An optical encoder reads a turning glass disc between a metal deck and a circuit board. This piece keeps dust out of that space and holds the light source square over the disc's track. Heights count from the board's face toward the deck.

- Deck and board: both 53 across, 8.3 apart, clamped on three posts at radius 22.6 (0, 120 and 240°), up to 4.9 across.
- Middle of the board: a 9 hole, in which the 7 head of the disc's centre screw turns.
- Glass disc: 39 across, near face at height 4.6, turning at up to 3000 rpm.
- Light source: a can 4.7 across and 5.2 long, at radius 17.5 and 180°, inserted through a 7.2 hole in the 1.6 thick board.
- Twelve wires cross the space at radius 22.6, from 9° to 27.5° on both sides of the light source.
- A small board under the deck reaches radius 24.9.
- Up to 101 °C. 12,000 a year.

PBT with 30 % glass keeps its shape at 101 °C, and moulding makes ring and lamp holder as one piece, so the lamp's place comes from the tool.

The ring is 8.3 high and fills the space between deck and board. Its wall is 1.2 thick at the deck and grows to about 1.5 at the board through 1° of draft. The inside stays at least 25.1 in radius and clears posts and small board. The ring closes only the rim: by itself it would let dust in through the board, by the 1.0 gap round the centre screw's head and the 0.1 gap round the lamp's tube. A bead of thick epoxy that bears 101 °C, laid round the tube on the board's far side once the board is screwed down, closes the small gap; ring and board then come off as one. The middle hole has to stay open until the centre screw is tight, so the ring can't cover it. The board's designer is asked for a cap 12 across, hollowed 9 across and 1 deep to clear the turning head, and stuck over the hole on the board's far side after that. It is prised off to reach the screw again. Until the board has this cap, dust can still enter by the middle hole.

The holder is a tube of 7 outside and 4.8 inside. It reaches 1.6 down through the board and 3.6 up, so it encloses the can over its full 5.2 length and the tube ends 1.0 short of the glass. One arm, 5 wide, joins it to the ring and passes between the two groups of wires with about 0.8 to spare.

The model, in build123d:

```python
"""Dust ring. Closes the optics between deck and main board, and holds the emitter over the disc; z = 0 is the board's face."""

import math
from build123d import *

DRAFT = 1.5
BOARD_T = 1.6
ENCODER_D = 53
POST_END = 20.2
CODE_SEAT = 14.6
TRACK_R = 17.5
READ_GAP, SENSOR_H = 0.2, 0.9  # from the disc to the sensor on the small board, and the sensor's height
DECK_END = CODE_SEAT - READ_GAP - SENSOR_H - BOARD_T
DUST_WALL = 1.2
HOLDER_D = 7
HOLDER_L = 5.2
HOLDER_ARM = 5
EMITTER_D = 4.7
BOTTOM = (Align.CENTER, Align.CENTER, Align.MIN)
TOP = (Align.CENTER, Align.CENTER, Align.MAX)


def lean(length, angle=DRAFT):
    """How far a drafted wall moves in over that length."""
    return length * math.tan(math.radians(angle))


def outline(points, plane=Plane.XY):
    """A face through corners (x, y) or (x, y, corner radius)."""
    with BuildSketch() as sketch:
        with BuildLine():
            Polyline([p[:2] for p in points], close=True)
        make_face()
        for p in points:
            if len(p) > 2:
                fillet(sketch.vertices().sort_by_distance((*p[:2], 0))[0], p[2])
    face = sketch.face()
    return plane * (face if face.normal_at().Z > 0 else -face)


def half_section(points):
    """The face to revolve about z, through corners (r, z) or (r, z, corner radius)."""
    return outline(points, Plane.XZ)


rim, height = ENCODER_D / 2, POST_END - DECK_END
inner = rim - DUST_WALL
with BuildPart() as ring:
    revolve(half_section([(inner - lean(height, 1), 0), (rim + lean(height, 1), 0), (rim, height), (inner, height)]), Axis.Z)
    with Locations(((-TRACK_R - inner - 0.3) / 2, 0)):
        Box(inner + 0.3 - TRACK_R, HOLDER_ARM, DUST_WALL, align=BOTTOM)
    with Locations((-TRACK_R, 0)):
        Cone(HOLDER_D / 2, HOLDER_D / 2 - 0.1, HOLDER_L - BOARD_T, align=BOTTOM)
        Cone(HOLDER_D / 2 - 0.05, HOLDER_D / 2, BOARD_T, align=TOP)  # sealed to the board's far side with a bead of epoxy
        Hole(EMITTER_D / 2 + 0.05)

result = ring.part
```
